- Left-handed propeller that pushes a 1 kg model submersible down, and up in reverse. A right-handed partner on the other flank cancels its torque.
- It is carried by a brass plug: a 5.5 mm collar with a knurled shank, 3 mm in diameter and 3.5 mm long, standing up from it.
- Measured from the collar's top face, the motor pod's cap lies 4.4 mm below.
- The hull's side is 20.5 mm from the shaft's axis at its widest.
- The motor gives 0.7 mN m, at an expected 2,400 rpm.
- It runs in fresh water, within reach of visitors' fingers, and gets broken now and then.
- 10 a year, plus spares.

With only 0.0007 × 251 = 0.18 W on the shaft, a large, slow disc gives the most thrust. At 30 mm diameter the ideal figure is 0.35 N, and I expect about 0.2. The tips stay 5.5 mm outside the hull's widest line.

Three blades have a pitch of 18 mm, which sets them at 15° at 70 % of the radius. There they are widest, 12.3 mm, and 1.1 mm thick. They thicken to about 2.1 mm where they leave the hub, and the tips keep 0.8 mm with round edges, which suits both printing and fingers.

Sintered PA12 makes this twisted shape without a mould, and spares cost no set-up. The hub continues the collar's 5.5 mm and ends in an elliptical nose. Its 2.9 mm bore grips the 3 mm knurl, which is pushed in hot. The blades sit 2.6 mm up the hub, so that none reaches below its foot.

The part in CadQuery (millimetres):

```python
"""Dive propeller left."""

import math
import cadquery as cq

DIVE_PROP_D, DIVE_PITCH = 30, 18
HUB_D = 5.5
HUB_L = 8.1
HUB_NOSE = 4.5
HUB_BORE = 2.9
HUB_PLUG_L = 3.5
BLADES, BLADE_Z = 3, 2.6
BLADE_ROWS = ((0.12, 0.17, 2.2), (0.3, 0.24, 1.9), (0.5, 0.35, 1.4), (0.7, 0.41, 1.1), (0.85, 0.35, 0.9), (0.95, 0.22, 0.8), (1, 0.07, 0.8))  # share of the radius, chord over diameter, thickness
d = DIVE_PROP_D
pitch = DIVE_PITCH
hand = -1

sections = []
for share, chord, thickness in BLADE_ROWS:
    r = share * d / 2
    angle = hand * math.degrees(math.atan2(pitch, 2 * math.pi * r))
    section = cq.Workplane("YZ", origin=(r, 0, BLADE_Z)).slot2D(chord * d, thickness, angle)
    sections.append(section.val())
blade = cq.Workplane(obj=cq.Solid.makeLoft(sections))

screw = (
    cq.Workplane("XZ")
    .lineTo(HUB_D / 2, 0)
    .lineTo(HUB_D / 2, HUB_L - HUB_NOSE)
    .ellipseArc(HUB_D / 2, HUB_NOSE, 0, 90)
    .close()
    .revolve(360, (0, 0, 0), (0, 1, 0))
)
for i in range(BLADES):
    screw = screw.union(blade.rotate((0, 0, 0), (0, 0, 1), 60 + i * 360 / BLADES))
screw = screw.cut(cq.Workplane("XY").circle(HUB_BORE / 2).extrude(HUB_PLUG_L))

result = screw
```
